- Job: first gear of a tiny linear servo, on the motor shaft. It gives a 3.6 : 1 reduction.
- Shaft: 0.7 mm, ending 2.95 mm from the motor's front face (the datum). A straight knurl, 0.73 mm over its crests, runs from 1.2 to 2.6 mm. The motor's nose ends at 0.8 mm.
- Wheel: 36 teeth, module 0.165, 20°, profile shift -0.6, tip 6.2 mm, root 5.36 mm. It lies from 1.85 to 2.6 mm and can float endways.
- Centres: 3.8 mm nominal, 3.77 to 3.88 mm with all play.
- The motor goes in with this gear fitted, through a 2.3 mm opening.
- Torque: 0.2 mN·m at stall; about 47,000 rpm in use.
- Quantity: 100,000 a year.

A ratio of 3.6 to a 36-tooth wheel means 10 teeth. At 20° so few teeth would be undercut, so the profile is shifted out by 0.4, close to the (17 - 10) / 17 = 0.41 that avoids it.

The tip is 2.12 mm, which passes the 2.3 mm opening with 0.09 mm all round and clears the wheel's root by 0.06 mm. The 1.3 mm root leaves 0.05 mm for the wheel's long teeth.

I mould it in PA6. Stall puts only 0.2 / 0.825 = 0.24 N on the teeth. The bore is 0.70 mm, so the 0.73 mm knurl grips it, and a 0.85 mm countersink on the motor side starts the press. Wall under the roots is just 0.3 mm, so the bore's core pin must be ground to size.

The width is 1.9 mm, from 1.0 to 2.9 mm on the shaft. That overlaps the wheel by at least 0.3 mm at each side.

The model, in build123d:

```python
"""Pinion. z = 0 is its outer end, 2.9 mm from the motor's front face, and +z runs toward the motor."""

from math import acos, cos, pi, radians, sin, tan
from build123d import *

SHAFT_D = 0.7
MODULE, PRESSURE_ANGLE, ROOT_R = 0.165, 20, 0.05
PINION_TEETH = 10
PINION_SHIFT = 0.4
PINION_D = 2.12
PINION_ROOT_D = 1.3
PINION_W = 1.9
PINION_LEAD_IN = 0.85


def toothed(teeth, shift, tip_d, root_d, first):
    """An involute wheel's outline, with a tooth at the angle first."""
    pitch_r, alpha = MODULE * teeth / 2, radians(PRESSURE_ANGLE)
    base_r, root_r, tip_r = pitch_r * cos(alpha), root_d / 2, tip_d / 2
    at_base = (pi / 2 + 2 * shift * tan(alpha)) / teeth + tan(alpha) - alpha

    def flank(r, side):
        roll = acos(min(base_r / r, 1))
        angle = side * (at_base - tan(roll) + roll)
        return r * cos(angle), r * sin(angle)

    radii = [root_r - 0.02 + (tip_r - root_r + 0.02) * k / 6 for k in range(7)]
    with BuildSketch() as tooth:
        with BuildLine():
            for side in (-1, 1):
                Spline(*[flank(r, side) for r in radii])
            ThreePointArc(flank(tip_r, -1), (tip_r, 0), flank(tip_r, 1))
            Line(flank(radii[0], -1), flank(radii[0], 1))
        make_face()
    with BuildSketch() as outline:
        Circle(root_r)
        with PolarLocations(0, teeth, first):
            add(tooth.sketch)
        fillet(outline.vertices().filter_by(lambda v: Vector(v).length < root_r + 0.001), ROOT_R)
    return outline.sketch


with BuildPart() as pinion:
    extrude(toothed(PINION_TEETH, PINION_SHIFT, PINION_D, PINION_ROOT_D, 90), PINION_W, dir=(0, 0, 1))
    with Locations((0, 0, PINION_W)):
        CounterSinkHole(SHAFT_D / 2, PINION_LEAD_IN / 2, counter_sink_angle=90)

result = pinion.part
```
